The robot lifts racks on four pads. This one serves the two right-hand corners: 100 a year.

From the pad's centre, x forward and y left: it lies on a flat steel carrier, 127 × 187 mm, with M6 threads at (54, -75) and (-54, 75). Around it is a deck opening of 131 × 191 mm with 25.5 mm corners, and it must rise through that without rubbing. With the lift down, its top has to be level with the deck, 8 mm above the carrier.

A painted steel rail, 80 mm wide, comes down on it along x, up to 15 mm off centre, with at most 5.5 kN. The rail mustn't slide when the robot brakes, nor meet any metal.

Grip and no metal contact call for an elastomer, and a flat shape at this number calls for sheet: TPU, 8 mm thick, milled to 128 × 188 mm with 24 mm corners. That leaves 1.5 mm to the deck opening all round.

Under the 80 mm rail the load spreads over 128 × 80 mm, so 5.5 kN gives 0.54 MPa. Across the rail there is 54 mm to spare on each side, well over the 15 mm parking error.

Two M6 countersunk screws hold the pad at opposite corners. At y = 75 they lie outside the rail's path, which ends at 55, and the countersinks put their heads flush with the top; 4.6 mm of material stays under each head. Eight 3 mm holes also pass through the pad.

CAD program (CadQuery, mm):

```python
"""Right pad."""

import cadquery as cq

PAD = (128, 188)
PAD_R = 24
PAD_T = 8
PAD_SCREW, PAD_PORTS = (54, 75), [(x, y) for x in (-39, 39) for y in (-45, -26, 26, 45)]
SIDES = (-1, 1)
CLEAR = {3: 3.4, 4: 4.5, 5: 5.5, 6: 6.6, 8: 9, 10: 11, 12: 13.5}

hand = -1

pad = (
    cq.Workplane("XY")
    .rect(*PAD)
    .extrude(PAD_T)
    .edges("|Z")
    .fillet(PAD_R)
)

# Holes for ISO 10642 heads.
pad = (
    pad.faces(">Z")
    .workplane(origin=(0, 0, PAD_T))
    .pushPoints([(s * PAD_SCREW[0], s * hand * PAD_SCREW[1]) for s in SIDES])
    .cskHole(CLEAR[6], 2.24 * 6, 90)
)

pad = (
    pad.faces(">Z")
    .workplane(origin=(0, 0, PAD_T))
    .pushPoints(PAD_PORTS)
    .hole(3)
)

result = pad
```
